- One plate on each side of a rock breaker's stick. It takes the push of the cylinder that swings the stick, and leads it to the pivot and the stick's sides.
- Datum: the stick's pivot, x toward the nose; widths from the centre plane.
- Lies on the stick's side plate, whose outer face is at 82. That plate's back edge is an 88 radius about (−15, 12), then a hollow of 100 radius about (290, −40). From there it runs straight to the nose, a 90 radius about (1330, 8). The front edge runs straight from the nose to a corner at (−235, 392).
- Pivot boss: 100 outside, at (0, 0).
- Cylinder pin's boss: 70 outside, at (−380, 305), which is beyond the side plate.
- A keeper for that pin takes an M12 screw 80 from the pin, 10° below the x direction.
- Room: out to 98 from the centre plane. Round the pivot a 4 thick pad, welded on this plate, takes the last 4 of it.
- Load: 82 kN from the cylinder pin on each plate, reversing.
- 80 a year; dust and rain.

The cylinder's pin lies outside the stick's box, so this plate has to reach out to it and still lap the box far enough to hand over the load. One flat S355 plate does both. It is laser cut and bevelled, then drilled and tapped M12 for the keeper.

It is 12 thick, which ends at 94 from the centre plane. Over the boss's 70 the plate then takes 82,000 / (70 × 12) = 98 MPa. The boss doesn't touch its hole, so this goes through its welds: the 6 deep groove weld at its outer end alone sees 82,000 / (π × 70 × 6) = 62 MPa. The metal round that boss has an outer radius of 70.

Both boss holes have 0.2 of room all round. The edge follows the side plate round the pivot and into the hollow, so the load path stays wide there. But there, along the straight from the hollow to the plate's end, and along the front edge the two plates end flush, which leaves no step for a fillet weld. So the plate has a 6 × 45° bevel along those edges, on the face that lies on the box, and the weld fills it. The two plates of a stick are cut alike but bevelled on opposite faces, so they are handed; the program draws one of them. Toward the nose the plate runs a little over 400 past the pivot. Its end is a convex curve, so that the stiffness doesn't change along one straight line across the side. Two straights with a short arc between would miss that, as they bow out only 14 over a width of 226. So the end is one arc of 150 radius about (268, 159), which sets its two corners about 47 and 64 behind its middle. The neck between pivot and heel is blended with arcs, not corners.

CAD program (CadQuery, mm):

```python
"""Heel plate. x and y are from the stick's pivot; z = 0 is the face that lies on the box, not the stick's centre plane.
The stick's other side takes the mirror image."""

from math import asin, atan2, cos, degrees, dist, radians, sin
import cadquery as cq

STICK_LENGTH = 1330
WELD_GAP = 0.2  # all round a boss in its cut hole, which the laser may cut 0.3 small
BIG_BOSS = 100
SMALL_EYE = 70
KEEPER_TAIL = 80
KEEPER_ANGLES = {"foot": -90, "stick": 185, "lift base": 180, "lift rod": 35, "stick base": 135, "heel": -10, "tool base": 152}
STICK_HUB, STICK_WAIST, STICK_NOSE, STICK_CORNER = (-15, 12, 88), (290, -40, -100), (STICK_LENGTH, 8, 90), (-235, 392)
HEEL_T, HEEL_PIN, HEEL_R, HEEL_BEVEL = 12, (-380, 305), 70, 6
HEEL_CROWN = (268, 159, 150)  # the end toward the nose
HEEL_BACK, HEEL_FRONT, HEEL_HOLLOW = (-255, 292, 100), (-170, 440, 300), (-150, 85, -40)


def step(point, heading, ahead, left=0):
    c, s = cos(radians(heading)), sin(radians(heading))
    return (point[0] + ahead * c - left * s, point[1] + ahead * s + left * c)


def bearing(a, b):
    return degrees(atan2(b[1] - a[1], b[0] - a[0]))


def radius_of(item):
    return item[2] if len(item) > 2 else 0


def straights(run):
    """The tangents between a run's corners and arcs: (start, end, heading)."""
    found = []
    for a, b in zip(run, run[1:]):
        heading = bearing(a, b) - degrees(asin((radius_of(b) - radius_of(a)) / dist(a[:2], b[:2])))
        found.append((step(a, heading, 0, -radius_of(a)), step(b, heading, 0, -radius_of(b)), heading))
    return found


def turn_of(item, before, after):
    """Degrees that a run turns at one of its arcs; to the left is positive."""
    return (after - before) % 360 if item[2] > 0 else -((before - after) % 360)


def trace(run):
    """A run's arcs and straights, from the end of its first straight."""
    lines = straights(run)
    path = cq.Workplane("XY").moveTo(*lines[0][1])
    for item, (_, _, before), (start, end, heading) in zip(run[1:], lines, lines[1:]):
        if radius_of(item):
            middle = step(item, before + turn_of(item, before, heading) / 2, 0, -item[2])
            path = path.threePointArc(middle, start)
        path = path.lineTo(*end)
    return path


def outline(*run):
    """The closed wire of a run."""
    return trace([*run, *run[:2]]).close()


def on_run(run, k, along):
    """A point on the k-th straight of a run: along from its start, or back from its end if negative."""
    start, end, heading = straights(run)[k]
    return step(start if along >= 0 else end, heading, along)


def bevelled(blank, size, *paths):
    """A plate with a 45 degree bevel on its z = 0 face, along paths that have its metal to their left."""
    for path in paths:
        spine = path.wire().val()
        way = spine.tangentAt(0)
        plane = cq.Plane(origin=spine.startPoint(), xDir=cq.Vector(0, 0, 1).cross(way), normal=way)
        tool = cq.Workplane(plane).polyline([(-1, -1), (size + 1, -1), (-1, size + 1)]).close().sweep(spine)
        blank = blank.cut(tool)
    return blank


STICK_EDGE = [STICK_CORNER, STICK_HUB, STICK_WAIST, STICK_NOSE, STICK_CORNER]


def seat(diameter, at=(0, 0)):
    """The cut hole for a welded boss."""
    return (at, diameter + 2 * WELD_GAP)


def keeper_hole(name, at=(0, 0)):
    return (step(at, KEEPER_ANGLES[name], KEEPER_TAIL), 12)


# The blade runs on past the crown, which cuts its end to one arc.
back, front = on_run(STICK_EDGE, 2, 150), on_run(STICK_EDGE, 3, -700)
blade = outline(STICK_HUB, STICK_WAIST, back, front, HEEL_BACK, (*HEEL_PIN, HEEL_R), HEEL_FRONT, HEEL_HOLLOW).extrude(HEEL_T)
blank = blade.intersect(outline(HEEL_CROWN, (-600, 700), (-600, -400)).extrude(HEEL_T))

for centre, diameter in [seat(BIG_BOSS), seat(SMALL_EYE, HEEL_PIN), keeper_hole("heel", HEEL_PIN)]:
    blank = blank.cut(cq.Workplane("XY").moveTo(*centre).circle(diameter / 2).extrude(HEEL_T))

start, end, _ = straights([front, HEEL_BACK])[0]
flush = [trace([HEEL_HOLLOW, STICK_HUB, STICK_WAIST, back]), cq.Workplane("XY").moveTo(*start).lineTo(*end)]  # with the side plate's edges

result = bevelled(blank, HEEL_BEVEL, *flush)
```
